A cleaning head slides on two profile rails, each fixed along a welded aluminium post of 40 mm square tube. The post is not straight enough for a rail. This part lies between the two, bedded on the post in cast resin 3 mm thick. The rail is 20 mm wide and 500 long, with M5 screws every 60 mm from 10 mm off its end. Its carriages overhang it and pass 4.6 mm above its base. Both rails must end up straight and parallel. The head weighs 50 kg and drags sideways with 100 N; it works outdoors. Each robot has two, so 240 a year.

The resin takes up the crooked post, so this piece only has to offer the rail one straight, flat face. That can be milled on a loose bar, which is far easier than machining a welded frame.

I saw 6061-T6 flat bar to 500 mm, the rail's length, and 30 mm wide, which leaves 5 mm of post on each side. The seat is milled to 8 mm thick. Along one edge a shoulder 5 mm wide is left 2 mm higher, and the rail is pushed against it, so the rail's line is set by the cutter and not by nine loose screws. The carriages clear the shoulder by 2.6 mm.

Nine 5.5 mm holes match the rail's, and the same screws clamp rail, pad and resin to the post. Anodising protects the faces without the thickness of a paint film under the rail.

The model, in build123d:

```python
"""Guide pad. x runs up the post: the pad's lower end is at x = 206, not 0. Its underside, on the resin, is at z = 0."""

from math import acos, atan2, cos, degrees, dist, radians, sin
from build123d import *

GUIDE_PAD, GUIDE_VS, GUIDE_SCREWS = (30, 8), (206, 706), range(216, 706, 60)
GUIDE_SHOULDER = 2  # the pads are milled loose; a gauge holds them parallel while their resin sets on the posts
GUIDE = (20, 17.5)
CLEAR = {3: 3.4, 4: 4.5, 5: 5.5, 6: 6.6, 8: 9, 10: 11, 12: 13.5}


def polar(r, angle, centre=(0, 0)):
    return (centre[0] + r * cos(radians(angle)), centre[1] + r * sin(radians(angle)))


def corners(dx, dy, centre=(0, 0)):
    return [(centre[0] + i * dx / 2, centre[1] + j * dy / 2) for i in (-1, 1) for j in (-1, 1)]


def heading(a, b):
    return degrees(atan2(b[1] - a[1], b[0] - a[0]))


def upward(edges):
    face = Face(Wire(edges))
    return face if face.normal_at().Z > 0 else -face


def outline(*marks):
    """A face whose edge runs anticlockwise round marks: (x, y) is a sharp corner, (x, y, r) a circle, a hollow one if r is negative."""
    marks = [(*m, 0)[:3] for m in marks]
    sides = [(a, b, heading(a, b) - degrees(acos((a[2] - b[2]) / dist(a[:2], b[:2])))) for a, b in zip(marks, marks[1:] + marks[:1])]
    edges = []
    for (a, b, normal), (_, _, following) in zip(sides, sides[1:] + sides[:1]):
        edges.append(Edge.make_line(polar(a[2], normal, a), polar(b[2], normal, b)))
        if b[2]:
            turn = (following - normal) % 360 - (360 if b[2] < 0 else 0)
            edges.append(Edge.make_three_point_arc(*(polar(b[2], normal + turn * k / 2, b) for k in range(3))))
    return upward(edges)


def rounded(dx, dy, r, centre=(0, 0)):
    a, b, c, d = corners(dx - 2 * r, dy - 2 * r, centre)
    return outline(*[(*p, r) for p in (a, c, d, b)])


def cut(face, plane=Plane.XY, depth=None):
    """Cuts a shape down from a plane, or right through."""
    start = plane if depth else plane.offset(3000)
    add(Solid.extrude(start * face, -plane.z_dir * (depth or 6000)), mode=Mode.SUBTRACT)


def drill(points, d, plane=Plane.XY, depth=None):
    """Holes down from a plane, or right through; a tapped through hole is drawn at its thread's diameter."""
    start = plane if depth else plane.offset(3000)
    add([Solid.make_cylinder(d / 2, depth or 6000, Plane(start.from_local_coords((*p, 0)), z_dir=-plane.z_dir)) for p in points], mode=Mode.SUBTRACT)


def top(z):
    return Plane.XY.offset(z)


(wide, t), length, middle = GUIDE_PAD, GUIDE_VS[1] - GUIDE_VS[0], sum(GUIDE_VS) / 2
with BuildPart() as pad:
    extrude(rounded(length, wide, 0, (middle, 0)), t + GUIDE_SHOULDER)
    cut(rounded(length, wide, 0, (middle, (GUIDE[0] - wide) / 2)), top(t + GUIDE_SHOULDER), GUIDE_SHOULDER)
    drill([(v, 0) for v in GUIDE_SCREWS], CLEAR[5])

result = pad.part
```
